This part closes one end of the oil tank on a hydraulic power unit and also carries that end on the shop floor. Two go into each unit, so 800 a year.

Heights are from the shop floor:

- The tank's trough meets the inner face. It is 380 mm wide, runs from 51 to 245 mm up, and has 6 mm outside corner radii. The joint holds warm mineral oil.
- A bar 330 mm long and 8 mm thick lies against the inner face, its top at 245 mm.
- A folding handle sits on the outer face, its pivot 172 mm up on the centreline. It can pull upward with 450 N, 40 mm out from the wall.
- One wall of each pair also takes an M6 earth stud, 215 mm up and 60 mm off centre.

The two outer faces are 500 mm apart. Forks enter from the side, between the walls. The filled unit weighs 91 kg.

One sheet does both jobs: it closes the tank and runs on down as the foot, so no separate legs are needed. It is 3 mm S235, laser cut, folded once and MIG welded to the trough and bar.

The wall is 380 mm wide and 245 mm high. Its lower edge turns 25 mm inward, which stiffens the free edge below the trough and gives it a flat base. Turned inward, the foot adds nothing to the 500 mm depth and still leaves 500 − 2 × 25 = 450 mm between the feet for the forks.

Standing load is small: half of 91 kg is 446 N, and over 380 × 3 mm that is 0.4 MPa. The handle asks more, turning 450 N × 40 mm = 18 N m into the sheet. That remains to be tested.

The top corners have 6 mm radii to follow the trough's outline. Both walls are the same blank, since the earth stud needs no hole.

The model, in build123d:

```python
"""End wall."""

from build123d import *

TANK_W, TANK_H = 380, 245
WALL = 3
FLANGE = 25

with BuildPart() as wall:
    with BuildSketch(Plane.YZ) as section:
        Polygon((0, 0), (FLANGE, 0), (FLANGE, WALL), (WALL, WALL), (WALL, TANK_H), (0, TANK_H), align=None)
        fillet(section.vertices().sort_by_distance((WALL, WALL))[0], WALL)
        fillet(section.vertices().sort_by_distance((0, 0))[0], 2 * WALL)
    extrude(amount=TANK_W / 2, both=True)
    fillet(wall.edges().filter_by(Axis.Y).group_by(Axis.Z)[-1], 2 * WALL)

result = wall.part
```
